Five of these coils in series form the middle phase of an ironless linear motor, so we need 2,000 a year. Each carries 1.89 A rms continuously and 7.55 A in bursts, in a field of 0.7 T, cast in epoxy at up to 125 °C, or 152 °C in a lasting overload before the thermistor trips. Each should stay near 0.65 ohm at 20 °C.

Take x from the coil's centre, y from the blade's mid-plane and z from the stage base.

- Legs: upright, centred at x = ±6.67. The next phase's legs, 2.4 mm wide, stand 2.67 mm away. Leave 0.2 mm of resin between phases.
- Blade: 3.2 mm is free across it for the legs.
- Window: the other phases' coils pass through it between z = 10.35 and 33.45.
- Circuit board above: underside at z = 35.65; the coil stands against it. Its two pads are centred at x = −0.7 and 2.3, y = 2.4, for laps 1.8 mm long.
- Below: the casting ends at z = 7.8 and should cover the copper by about 0.5 mm.

With 3.2 mm free across the blade, eight turns of 0.4 mm flat wire fill it exactly. Six layers of 0.3 mm make a leg 1.8 mm wide, which leaves 0.57 mm to the next phase. I fill 47 of the 48 places, with about 3.5 m of 0.1 mm² copper: 0.61 ohm, or about 0.65 with the wire's rounded corners.

I use self-bonding enamelled copper of class 180, wound flatwise on an arbor and bonded there. The coil then keeps its shape without a bobbin, which would cost turns.

It is a flat rectangle with rounded corners, from z = 8.35 to 35.65. The window, 23.7 mm high, clears the crossing coils by 0.2 mm below and 0.4 mm above. Inside corners have a 0.6 mm radius, twice the wire's thickness, to spare the enamel.

Both leads leave at the top and step sideways to y = 2.4, level with the coil's upper face. They lie flat on their pads while the coil itself stands on the board.

The model, in CadQuery:

```python
"""Flat coil."""

import cadquery as cq

HEIGHT = 37.5  # of the motor's top above the stage base
POLE_PITCH = 16
CHANNEL_Z = HEIGHT - 0.8
FOOT_Z0 = 7.8
FOOT_COVER = 0.55  # of resin under the end turns
LINER_T = 0.25  # aramid paper, adhesive on both faces, cut to the board's outline
BOARD_T = 0.8
BOARD_Z = CHANNEL_Z - LINER_T - BOARD_T
WIRE_T, WIRE_W = 0.3, 0.4  # flat self-bonding magnet wire, class 180, over its enamel; the copper is 0.27 x 0.37
FLATWISE_R, EDGEWISE_R = 2 * WIRE_T, 2 * WIRE_W  # no bend is tighter inside than the mandrels that IEC 60317-0-2 proves the enamel on
LEAD_R, RISE_R = EDGEWISE_R + WIRE_W / 2, FLATWISE_R + WIRE_T / 2  # to the middle of one wire
COIL_SPAN = POLE_PITCH * 5 / 6
FLAT_LAYERS, FLAT_TURNS = 6, 8  # wound flatwise; turns side by side in a layer
FLAT_W, FLAT_T = FLAT_LAYERS * WIRE_T, FLAT_TURNS * WIRE_W  # a leg, along and across the travel
FLAT_Z0 = FOOT_Z0 + FOOT_COVER
FLAT_H = BOARD_Z - FLAT_Z0 - FLAT_W
FIRST_Y, FACE_Y, FLAT_LAP_Y = (FLAT_T - WIRE_W) / 2, (FLAT_T + WIRE_W) / 2, FLAT_T / 2 + 0.8  # a wire in the rear turn, against the rear face, on its pad
INNER_Z, OUTER_Z = (FLAT_H - FLAT_W + WIRE_T) / 2, (FLAT_H + FLAT_W - WIRE_T) / 2  # a wire in the first layer, and in the last
FLAT_LEADS = [[(-5.1, FACE_Y, INNER_Z), (-2.4, FACE_Y, INNER_Z), (-2.4, FLAT_LAP_Y, OUTER_Z), (0.2, FLAT_LAP_Y, OUTER_Z)],
              [(5.2, FIRST_Y, OUTER_Z), (4.7, FIRST_Y, OUTER_Z), (3.7, FLAT_LAP_Y, OUTER_Z), (1.4, FLAT_LAP_Y, OUTER_Z)]]


def race_track(height, width, thickness):
    """A coil's body: both legs and both end turns."""
    outer = cq.Workplane().box(COIL_SPAN + width, thickness, height + width).edges("|Y").fillet(FLATWISE_R + width)
    inner = cq.Workplane().box(COIL_SPAN - width, thickness, height - width).edges("|Y").fillet(FLATWISE_R)
    return outer.cut(inner)


def make_flat_coil():
    """A coil of the middle row, drawn as the bundle of its turns. Its z counts from the coil's middle, 22 above the stage base."""
    coil = race_track(FLAT_H, FLAT_W, FLAT_T)
    for corners, radius in zip(FLAT_LEADS, (RISE_R, LEAD_R)):
        path = cq.Wire.makePolygon([cq.Vector(*p) for p in corners]).fillet(radius)
        lead = cq.Workplane("YZ", origin=corners[0]).rect(WIRE_W, WIRE_T).sweep(path, transition="transformed")
        coil = coil.union(lead)
    return coil


result = make_flat_coil()
```
